A tool lands on this deck, the upper level of a floating docking head. All positions are from the central axis.

- Below: eight posts with M4 studs 9 mm long, at (68.4, ±19) and the same on the other three sides. The nut on each needs 4 mm of stud.
- Above: a socket ring 97 mm round, held by M4 screws from below at (±33, ±17) and located by two 4 × 10 mm dowels at (0, ±38).
- The tool's 44.9 mm square foot seats on the upper face, drawn down with 210 N.
- A part sensor with an M8×1 thread at (0, 17) and a 4 mm key pin at (0, −17).
- A fixed 8 mm shaft rises through the centre while the deck floats up to 2.8 mm around it.
- Someone may lean on the rim with 80 N.
- At most 200 mm across; light, since springs must lift it.
- Indoor use, touched by hand. 60 a year.

Nothing here needs depth, so a flat plate with through holes does the job. It is laser cut from 6061-T6 precision plate, whose faces are already flat enough to seat on. The small holes are then drilled in one set-up, which keeps dowels, key pin and sensor true to each other.

The thickness is 5 mm. That leaves the nuts their 4 mm of stud, gives the sensor at least four turns of thread, and grips half of each 10 mm dowel, pressed into a 3.98 mm hole. Leaning on the rim does little: the worst place is a diagonal, where the rim is 85 mm out and the line between the nearest posts 62 mm, so 80 N bends the plate with about 1.8 N·m.

The outline is a 170 mm circle with four flats, 162 mm across. The centre hole is 15 mm, which leaves 3.5 mm round the shaft for 2.8 mm of float. Post and ring screws have 4.3 mm holes. Four 20 mm windows lie on the diagonals.

Left sharp from the laser, the rim can cut a hand that leans on it. The edges of the outline and the windows are therefore broken by 0.3 mm on both faces.

The model, in FreeCAD:

```python
"""Top plate."""

import math
import FreeCAD as App
import Part
from FreeCAD import Vector

CLEAR = {2.5: 2.7, 3: 3.2, 4: 4.3, 6: 6.6}
DOWEL_TIGHT_D = 3.98
EDGE = 0.3
PLATE_D, PLATE_AF, PLATE_T = 170, 162, 5
WINDOW_D, WINDOW_R = 20, 66.5
MIDDLE_AF = 143.2
POST_GAP = 0.2
POST_D = 6
POST_Y = 19
RING_DOWEL_Y = 38
RING_SCREW_X = 33
RING_SCREW_Y = 17
CENTRE_HOLE_D = 15
SENSOR_D = 8
SENSOR_Y = 17
EDGE_X = MIDDLE_AF / 2
POST_X = EDGE_X - POST_GAP - POST_D / 2


def polar(r, count, start=0.0):
    """Evenly spaced places on a circle."""
    return [(r * math.cos(math.radians(start + 360 * k / count)), r * math.sin(math.radians(start + 360 * k / count))) for k in range(count)]


def corners(x, y):
    return [(x, y), (-x, y), (-x, -y), (x, -y)]


def turned(x, y, angle):
    c, s = math.cos(math.radians(angle)), math.sin(math.radians(angle))
    return (x * c - y * s, x * s + y * c)


SIDES = (0, 90, 180, 270)
TOP_WINDOWS = polar(WINDOW_R, 4, 45)
POSTS = [turned(POST_X, s * POST_Y, a) for a in SIDES for s in (-1, 1)]
RING_SCREWS = corners(RING_SCREW_X, RING_SCREW_Y)
RING_DOWELS = [(0, RING_DOWEL_Y), (0, -RING_DOWEL_Y)]
KEY_PIN = (0, -SENSOR_Y)


def plate_blank():
    disc = Part.makeCylinder(PLATE_D / 2, PLATE_T)
    square = Part.makeBox(PLATE_AF, PLATE_AF, PLATE_T, Vector(-PLATE_AF / 2, -PLATE_AF / 2, 0))
    return disc.common(square)


def holes(places, d):
    return [Part.makeCylinder(d / 2, PLATE_T + 2, Vector(x, y, -1)) for x, y in places]


part = plate_blank().cut(holes(TOP_WINDOWS, WINDOW_D)).removeSplitter().Solids[0]

# A hand meets the edges of outline and windows, on both faces.
rims = [e for e in part.Edges if abs(e.CenterOfMass.z - PLATE_T / 2) > PLATE_T / 4]
part = part.makeChamfer(EDGE, rims)

drills = []
for places, d in ((POSTS + RING_SCREWS, CLEAR[4]), (RING_DOWELS + [KEY_PIN], DOWEL_TIGHT_D),
                  ([(0, 0)], CENTRE_HOLE_D), ([(0, SENSOR_Y)], SENSOR_D)):
    drills += holes(places, d)

result = part.cut(drills)
Part.show(result)
```
